The elbow motor of a welding robot sits in a barrel in the elbow casing, and its rear end looks out of the side. It needs a cover against spatter, dust and knocks.

Measure from the casing's joint face, outward. The face is 146 mm across, sunk into the casing, with a 121 mm opening in its middle and four M4 threads on a circle of 131. The motor's round rear end, 66 across, stands 10 proud of the face. The cover must not touch it, and should come off without disturbing anything else. The joint is sealed with liquid gasket. The side of the arm passes near fixtures, so keep the cover low and free of corners. Annual need: 3,000.

A shallow round cap is enough. At 3,000 a year a metal mould pays, so it is gravity die cast in A356. Only the joint face and four holes are machined.

The flange is about 142 across, which leaves 2 mm all round in the 146 recess, and 4 thick. Its 4.5 holes lie on the 131 circle. The flat face gives the liquid gasket an even seat.

The dome rises to 18 above the joint. Inside it is 14 deep, so the motor's end, 10 proud, has 4 mm of air in the middle and nearly 3 at its rim. The walls are between 4 and 6 thick, which the metal fills easily.

Outside, the dome narrows from 120 to 110, and its edge is rounded by 12, so a fixture or a cable slides off. The inside tapers as well, so the casting leaves both halves of the mould freely.

The part in OpenSCAD (millimetres):

```openscad
// Motor cover.

$fn = 180;

STOCK = 2;
CLEAR_M4 = 4.5;
BARREL_D = 154;
SCREW_COUNT = 4;
SCREW_PCD = 131;
FLANGE_T = 4;
ARC_STEPS = 16;
eps = 0.01;

// (diameter, z) corners; a third number rounds the corner
MOTOR_COVER_OUT = [
    [0, -STOCK], [BARREL_D - 12, -STOCK], [BARREL_D - 13, FLANGE_T],
    [120, FLANGE_T, 2], [110, 16, 12], [0, 18]
];
MOTOR_COVER_IN = [[0, -20], [122, -20], [104, 12, 9], [0, 14]];

function point(corner) = [corner[0] / 2, corner[1]];

// The arc of radius r that rounds corner p between its neighbours a and b.
function arc(a, p, b, r) =
    let (
        u = (a - p) / norm(a - p),
        v = (b - p) / norm(b - p),
        half = acos(u * v) / 2,
        centre = p + (u + v) / norm(u + v) * r / sin(half),
        start = p + u * r / tan(half) - centre,
        first = atan2(start[1], start[0]),
        turn = sign(cross(-u, v)) * (180 - 2 * half)
    )
    [for (k = [0 : ARC_STEPS])
        let (angle = first + turn * k / ARC_STEPS)
        centre + r * [cos(angle), sin(angle)]];

// A solid of revolution about z from (diameter, z) corners.
module spun(profile) {
    n = len(profile);
    rotate_extrude()
        polygon([for (i = [0 : n - 1])
            each len(profile[i]) == 3
                ? arc(point(profile[i - 1]), point(profile[i]),
                      point(profile[(i + 1) % n]), profile[i][2])
                : [point(profile[i])]]);
}

difference() {
    spun(MOTOR_COVER_OUT);
    spun(MOTOR_COVER_IN);

    // joint face
    translate([0, 0, -4])
        cylinder(d = BARREL_D, h = 4);

    // screw holes
    for (k = [0 : SCREW_COUNT - 1])
        rotate(45 + 360 * k / SCREW_COUNT)
            translate([SCREW_PCD / 2, 0, -eps])
                cylinder(d = CLEAR_M4, h = FLANGE_T + 2 * eps);
}
```
